- The front shell of a robot's head. It frames the screen and is what guests touch.
- Datum: the tilt axis at mid-width.
- Cover glass: 245 x 185 x 2 mm, top and bottom edges bowed out 3 mm from the sides to mid-width, corners 20 mm, centre 100 mm up, front face 54 mm ahead, taped on with 0.5 mm foam. Behind it a display of 229 x 149 mm, centre 95 mm up, and a 12 mm lens 180.5 mm up.
- Carrier plate: front face 45.9 mm ahead, screw holes at ±48 mm, 14.5 and 178 mm up.
- Back shell: meets this one 18 mm ahead, 286 mm wide, from 8 mm below to 217 mm above. It has headed pins (4 mm shank, 7 mm head) at ±70 mm, 178 mm up, 16 mm behind, and threaded clips under the chin at ±70 mm, 26 mm ahead.
- Neck knuckle: 60 mm round, 64 mm wide, on the axis.
- 150 N down on the crown.
- 2,000 a year; no screws visible from the front.

Screws may not show, so everything is held from behind or below. That calls for bosses and deep hooks in one piece, and at this volume injection moulding in ABS gives them. The wall is 2.5 mm.

The glass lies flush in a recess with 0.3 mm round it, on a 2 mm ledge opened for the display and the lens. Four bosses behind the ledge take threaded inserts for the carrier plate, through which a load on the crown leaves the shell.

Two towers some 65 mm long reach back to the other shell's pins. Each ends in a keyhole: the back hangs on them, drops 6 mm and locks. Two countersunk screws under the chin then hold it down.

All of this draws along the head's depth, with draft. Only the chin holes lie across the pull, and they are drilled in a jig. A notch leaves 1.5 mm round the knuckle for the tilt. The notch's sides, 13 mm along the pull, the lens hole and the four insert holes have just over half a degree of draft: straight, they would scrape along the steel as the shell leaves the mould. The notch is widest at the seam, and the insert holes at the back, where the inserts go in.

CAD program (CadQuery, mm):

```python
"""Head rim."""

import math
import cadquery as cq

SIDES = (1, -1)  # the robot's left and right
DRAFT = 1.5
SEAM = 0.4
CLEAR = {2: 2.4, 2.5: 2.9, 3: 3.4, 4: 4.5, 5: 5.5, 6: 6.6}
KNUCKLE_R = 30
KNUCKLE_W = 64
HEAD_WALL = 2.5
HEAD_FRONT = [  # y, half width, bottom, top, fullness below, above; from the tilt axis
    (-56, 126, 4, 197, 0.92, 0.96), (-49, 132, -2, 205, 0.8, 0.8), (-36, 139, -6, 213, 0.68, 0.6), (-18, 143, -8, 217, 0.62, 0.49)]
FACE_Y, GLASS_W, GLASS_H, GLASS_Z, GLASS_R, GLASS_BOW, GLASS_T = -54, 245, 185, 100, 20, 3, 2
SCREEN_Z = 95
DISPLAY_W = 229
DISPLAY_H = 149
DISPLAY_T = 5
CAMERA_Z = 180.5
LENS_D = 12
HEAD_HOOK, HOOK_RISE, HOOK_FLOOR, CHIN_SCREW = (70, 16, 178), 6, 3.7, (70, -26)
RIM_SCREWS = [(48, 14.5), (48, 178)]
CLIP_W = 12
CLIP_DEPTH = 3.2
HEAD_SEAM_Y = HEAD_FRONT[-1][0]
BOND_T = 0.5
DISPLAY_GAP = 0.6
LEDGE_Y, LEDGE_T = FACE_Y + GLASS_T + BOND_T, HEAD_WALL - BOND_T
CARRIER_Y = LEDGE_Y + DISPLAY_T + DISPLAY_GAP
SHELL_FLOAT = 1


def both(points):
    """Points on the left, each with its mirror image on the right."""
    return [(s * p[0], *p[1:]) for p in points for s in SIDES]


def block(y0, y1):
    """A slice of space across the whole head."""
    return cq.Workplane("XY", origin=(-200, y0, -50)).box(400, y1 - y0, 300, centered=False)


def pin(x, z, d, y0, y1, draft):
    """A round boss or hole along y: d across at y0, and wider toward y1 by its draft."""
    length = abs(y1 - y0)
    return cq.Solid.makeCone(
        d / 2, d / 2 + length * math.tan(math.radians(draft)), length, cq.Vector(x, y0, z), cq.Vector(0, y1 - y0, 0))


def rib(place, w, t, z0, z1, draft=0.75):
    """A flat rib along a workplane's normal: w by t at z0, and thicker toward z1 by its draft."""
    grow = 2 * abs(z1 - z0) * math.tan(math.radians(draft))
    return (
        place.workplane(offset=z0).rect(w, t)
        .workplane(offset=z1 - z0).rect(w + grow, t + grow)
        .loft(ruled=True)
    )


def through(rows, split):
    """Rows on smooth curves through the given ones, split to each step."""
    bend = [[0.0] * len(rows[0]) for _ in rows]
    for _ in range(30):
        for i in range(1, len(rows) - 1):
            bend[i] = [(6 * (a - 2 * b + c) - p - q) / 4 for a, b, c, p, q in zip(*rows[i - 1:i + 2], bend[i - 1], bend[i + 1])]
    steps = [(i, k / split) for i in range(len(rows) - 1) for k in range(split)] + [(len(rows) - 2, 1)]
    return [[a * (1 - t) + b * t + (p * ((1 - t) ** 3 - 1 + t) + q * (t ** 3 - t)) / 6 for a, b, p, q in zip(rows[i], rows[i + 1], bend[i], bend[i + 1])] for i, t in steps]


def quarter(full):
    """The poles of a quarter section: fullness 0 is an ellipse, 1 nearly square."""
    side, corner = 0.26 + 0.4 * full, 0.785 + 0.215 * full
    return [(1, side), (corner, corner), (max(side, 0.26), 1)]


def section(poles):
    """A closed smooth curve drawn by three poles to each quarter."""
    points, tangents = [], []
    for i in range(0, 13, 3):
        a, b = poles[i - 1], poles[i % 12]
        points.append((a + b) * 0.5)
        tangents.append((b - a) * 1.5)
        if i < 12:
            points.append((b + poles[i + 1] * 2 + poles[i + 2]) * 0.25)
            tangents.append(None)
    edge = cq.Edge.makeSpline(points, tangents=tangents, parameters=[float(i) for i in range(9)], scale=False)
    return cq.Wire.assembleEdges([edge])


def head_body(wall=0.0):
    """The head's rim, run a little past its seam."""
    rows = through(HEAD_FRONT[::-1], 3)
    rows = [[rows[0][0] + 3 + wall, rows[0][1] + 0.2, rows[0][2] - 0.2, rows[0][3] + 0.2, *rows[0][4:]], *rows]
    sections = []
    for k, (y, half, low, top, below, above) in enumerate(rows):
        a, b = rows[max(k - 1, 0)], rows[min(k + 1, len(rows) - 1)]
        lean = math.atan2(a[1] - b[1], abs(b[0] - a[0]))
        y, step = y + wall * math.sin(lean), wall * math.cos(lean)
        right = [*((u, -v) for u, v in quarter(below)[::-1]), *quarter(above)]
        sections.append(section([
            cq.Vector((half - step) * u, y, (top + low) / 2 + ((top - low) / 2 - step) * v)
            for u, v in right + [(-u, v) for u, v in right[::-1]]]))
    return cq.Workplane(obj=cq.Solid.makeLoft(sections))


def seam_screw(skin, x, y):
    """The plane of a countersunk screw's head under the chin, square to the mould's pull."""
    ray = cq.Edge.makeLine(cq.Vector(x, y, -100), cq.Vector(x, y, 100))
    spot = min((v.Center() for v in ray.intersect(skin.val()).Vertices()), key=lambda v: v.z)
    face = skin.val().facesIntersectedByLine(cq.Vector(x, y, -100), cq.Vector(0, 0, 1))[0]
    normal = face.normalAt(spot)
    way = cq.Vector(normal.x, 0, normal.z).normalized()
    return cq.Plane(spot + way * (3.6 * normal.y - 0.3), cq.Vector(0, -1, 0), way)


def countersunk(plane, depth):
    """The hole of an ISO 10642 M3 screw."""
    r = CLEAR[3] / 2
    cone = cq.Solid.makeCone(r / 2, 2 * r + 4, 1.5 * r + 4, cq.Vector(0, 0, -1.5 * r), cq.Vector(0, 0, 1))
    shank = cq.Workplane("XY").circle(r).extrude(-depth)
    hole = shank.union(cq.Workplane(obj=cone.transformGeometry(cq.Matrix())))
    return cq.Workplane(obj=hole.val().moved(cq.Location(plane)))


def glass_outline(grow):
    w, h = GLASS_W / 2 + grow, GLASS_H / 2 + grow
    corner = h - GLASS_BOW
    return (
        cq.Sketch()
        .arc((w, corner), (0, h), (-w, corner))
        .segment((-w, corner), (-w, -corner))
        .arc((-w, -corner), (0, -h), (w, -corner))
        .segment((w, -corner), (w, corner))
        .assemble()
        .vertices()
        .fillet(GLASS_R + grow)
    )


def glass_room(depth, grow):
    """The drafted pocket of the glass."""
    more = depth * math.tan(math.radians(DRAFT))
    return (
        cq.Workplane("XZ", origin=(0, LEDGE_Y, GLASS_Z))
        .placeSketch(glass_outline(grow), glass_outline(grow + more).moved(cq.Location(cq.Vector(0, 0, depth))))
        .loft(ruled=True)
    )


def knuckle_room():
    """The head's opening for the knuckle, whose sides close in from the seam by their draft."""
    drum = cq.Workplane("YZ").circle(KNUCKLE_R + 1.5).extrude(KNUCKLE_W, both=True)
    return drum.intersect(rib(cq.Workplane("XZ", origin=(0, HEAD_SEAM_Y, 0)), KNUCKLE_W + 6, 100, 0, 20, -0.55))


def keyhole(place, z0, z1, grow=0.0, draft=DRAFT):
    """A drafted slot or pad of the keyhole's outline, grown at z0 and wider toward z1."""
    rise = HOOK_RISE + 0.6
    d0 = 4.4 + 2 * grow
    d1 = d0 + 2 * abs(z1 - z0) * math.tan(math.radians(draft))
    return (
        place.workplane(offset=z0).slot2D(rise + d0, d0, 90)
        .workplane(offset=z1 - z0).slot2D(rise + d1, d1, 90)
        .loft(ruled=True)
    )


skin = head_body()
rim = (
    skin.intersect(block(FACE_Y, HEAD_SEAM_Y - SEAM / 2))
    .cut(head_body(HEAD_WALL).intersect(block(LEDGE_Y + LEDGE_T, 0)))
    .cut(glass_room(4, 0.3))
    .cut(knuckle_room())
)

# under the glass: towers with keyholes, bosses for the carrier, openings for display and camera
# the head's back hangs in two keyholes, and two screws under the chin hold it down
for x, y, z in both([HEAD_HOOK]):
    hook = cq.Workplane("XZ", origin=(x, y, z + HOOK_RISE / 2))
    rim = (
        rim.union(keyhole(hook, 0, y - LEDGE_Y - 1, 3.6, 0.6))
        .cut(keyhole(hook, HOOK_FLOOR, 75, 2, 0.55))
        .cut(keyhole(hook, 5, -1))
        .cut(pin(x, z + HOOK_RISE, 7.4, y - 5, y + 1, DRAFT))
    )

for x, z in both(RIM_SCREWS):
    rim = rim.union(pin(x, z, 8, CARRIER_Y, LEDGE_Y + 1, 2))
    rim = rim.cut(pin(x, z, 4.06, CARRIER_Y + 1, LEDGE_Y - 1, -0.55))  # widest at the back

rim = rim.cut(rib(cq.Workplane("XZ", origin=(0, LEDGE_Y, SCREEN_Z)), DISPLAY_W + 1, DISPLAY_H + 1, -3, 1))
rim = rim.cut(pin(0, CAMERA_Z, LENS_D + 1, LEDGE_Y + 3, LEDGE_Y - 1, 0.55))

# clip lands and their screws
inside = head_body(HEAD_WALL / 2)
for x, y in both([CHIN_SCREW]):
    screw = seam_screw(skin, x, y)
    land = cq.Workplane(cq.Plane(screw.origin - screw.zDir * CLIP_DEPTH, screw.zDir * -1, screw.xDir))
    pad = rib(land.center(-4.8, 0), 10, 9, -3.5, 22, 0.55).intersect(inside)
    rim = (
        rim.union(cq.Workplane(obj=max(pad.solids().vals(), key=lambda s: s.Volume())))
        .cut(rib(land.center(2.5, 0), 5, CLIP_W + 2 * SHELL_FLOAT, CLIP_W / 2 + 0.5, -24, 0.55))
        .cut(countersunk(screw, CLIP_DEPTH + 1))
    )

result = rim
```
